The clamping beam of a sheet folder is a closed triangular box. Folding pushes its front edge up along the middle while its ends are held down, so the top corner is stretched. That corner needs a chord inside it.

Datum: the inner face of the upright back plate, at its top edge.
- The back plate is 6 mm thick. The chord runs along its top.
- The sloping front plate, also 6 mm, comes up at 49.6 degrees from level. Its underside passes 4.7 mm in front of the datum and must be joined to the chord.
- End plates close the box; their inner faces are 2,836 mm apart.
- Inner ribs leave the corner free down to 46 mm below the datum.
- Pull at the heaviest fold: about 50 kN, if the chord took it all.
- One per beam, 300 a year.

A chord works best as far up as it can go, so the metal should fill the corner. I start from 40 × 25 mm flat bar in S235, with the 40 mm side upright against the back plate. It ends 6 mm above the ribs' notches, which keeps them off the bar and lets air pass.

The front plate cuts across the bar's upper front corner. A bevel at the plate's own 49.6 degrees gives it a seat 31 mm wide. The rear side stays 40 mm high, the front side about 16 mm, and a flat 4.7 mm wide remains on top.

About 760 mm² is left. If it carried all of the 50 kN, it would have 66 MPa, so mild steel will do; a stronger grade would be no stiffer.

The bar is sawn to 2,836 mm to fit between the end plates, and the bevel is milled in one pass along its length.

The part in CadQuery (millimetres):

```python
"""Ridge bar. Welded along the top of the back; the face, which is the sloping front plate, lies on its bevel.
x runs along the beam from its middle, y to the rear and z up, both from the folder's bend line. The brief's datum lies at y = 212, z = 170."""

from math import atan2, degrees, radians, sin
import cadquery as cq

HALF_SPAN = 1440
END_PLATE_U, END_PLATE_T = -10, 12
BEAM_LENGTH = 2 * (HALF_SPAN + END_PLATE_U - END_PLATE_T)
BEAM_BACK = 218
BEAM_BOTTOM_H = 38
BEAM_TOP_H = 170
BEAM_T = 6
FLOOR_T = 10
BACK_Y, FLOOR_TOP_H = BEAM_BACK - BEAM_T, BEAM_BOTTOM_H + FLOOR_T
RIDGE_BAR = (25, 40)
RIDGE_LAND = 6
FACE_FOOT, FACE_BEVEL = (102, FLOOR_TOP_H), 1  # the lower edge is bevelled to lie on the floor
FACE_RUN, FACE_RISE = BACK_Y - RIDGE_LAND - FACE_FOOT[0], BEAM_TOP_H - FLOOR_TOP_H
FACE_SLOPE = FACE_RISE / FACE_RUN
FACE_ANGLE = degrees(atan2(FACE_RISE, FACE_RUN))


def under_face(h):
    """The point at that height on the inside of the beam's face."""
    return FACE_FOOT[0] + FACE_BEVEL / sin(radians(FACE_ANGLE)) + (h - FLOOR_TOP_H) / FACE_SLOPE, h


bevel_top = under_face(BEAM_TOP_H)
front_y = BACK_Y - RIDGE_BAR[0]
bottom_h = BEAM_TOP_H - RIDGE_BAR[1]

bar = (
    cq.Workplane("YZ")
    .polyline([
        (BACK_Y, bottom_h),
        (BACK_Y, BEAM_TOP_H),
        bevel_top,
        (front_y, BEAM_TOP_H - (bevel_top[0] - front_y) * FACE_SLOPE),
        (front_y, bottom_h),
    ])
    .close()
    .extrude(BEAM_LENGTH / 2, both=True)
)

result = bar
```
